- Rear bearing of a changeover switch's main shaft, which stands still for months, then swings up to 180°. Nobody will oil it after assembly.
- Shaft journal: 9.94 mm, ending flush with the back of the bearing's plate in a 0.4 mm chamfer. It carries a steel crank whose hub, 28 mm across, faces the bearing.
- Seat: a 14 mm reamed hole in a steel plate 3 mm thick. The crank's face is 1.5 mm in front of the plate; a slide passes 0.4 mm behind it.
- The front bearing's middle is 22.6 mm away.
- Main load, rare and slow: someone hauls on the handle against a contact welded mid-stroke. The crank pin then takes 1,570 N, 29.9 mm behind the front bearing's middle, so this one takes 1,570 x 29.9/22.6 = 2.1 kN.
- 8,000 a year.

With no oiling for the life of the switch, the bearing has to bring its own lubricant. Sintered bronze holds oil in its pores, and pressing gives bore, seat and flange in one stroke; bore and seat are then sized in a die, as grinding would close the pores.

The bore is 10 mm, 0.06 mm over the journal, before the bush is pressed in. The seat is 14.04 mm for a 14 mm hole, and this press fit keeps the bush from turning. It also closes the bore by nearly 0.04 mm, which leaves about 0.02 mm of play; a polished 9.97 mm mandrel in the bore during pressing keeps it from closing much further. Its back ends flush with the plate, as a slide passes close behind. The seat is 0.02 mm proud of the hole all round, and a square back edge would be shaved as it enters; a 0.3 mm chamfer at 45° starts that edge 0.28 mm inside the hole. It lies within the length of the journal's own chamfer, where the bore bears nothing.

The flange is 18 mm across and 1.4 mm thick. It fills the 1.5 mm gap to the crank except for 0.1 mm of end play, so the crank runs against bronze and not against the plate. It also lengthens the bore from 3 to 4.4 mm.

The journal's chamfer leaves 4 mm of that to bear, so under the hauled load the pressure is 2,080/(10 x 4) = 52 MPa. That is high for this material but comes rarely and almost at standstill; a torque test must show that the bore is not marked.

The model, in CadQuery:

```python
"""Rear bush."""

import cadquery as cq

PLATE_THICK = 3
REAR_JOURNAL = 10
BUSH_WALL = 2
BUSH_FLANGE = 1.4
BUSH_PRESS = 0.04
SEAT_CHAMFER = 0.3  # leads the seat into the plate's hole

journal = REAR_JOURNAL

bore, seat = journal / 2, journal / 2 + BUSH_WALL + BUSH_PRESS / 2
bush = (
    cq.Workplane("XY")
    .circle(bore + 4)
    .circle(bore)
    .extrude(BUSH_FLANGE)
    .union(cq.Workplane("XY").circle(seat).circle(bore).extrude(-PLATE_THICK))
    .faces("<Z")
    .edges(cq.selectors.RadiusNthSelector(1))  # the seat's edge, not the bore's
    .chamfer(SEAT_CHAMFER)
)

result = bush
```
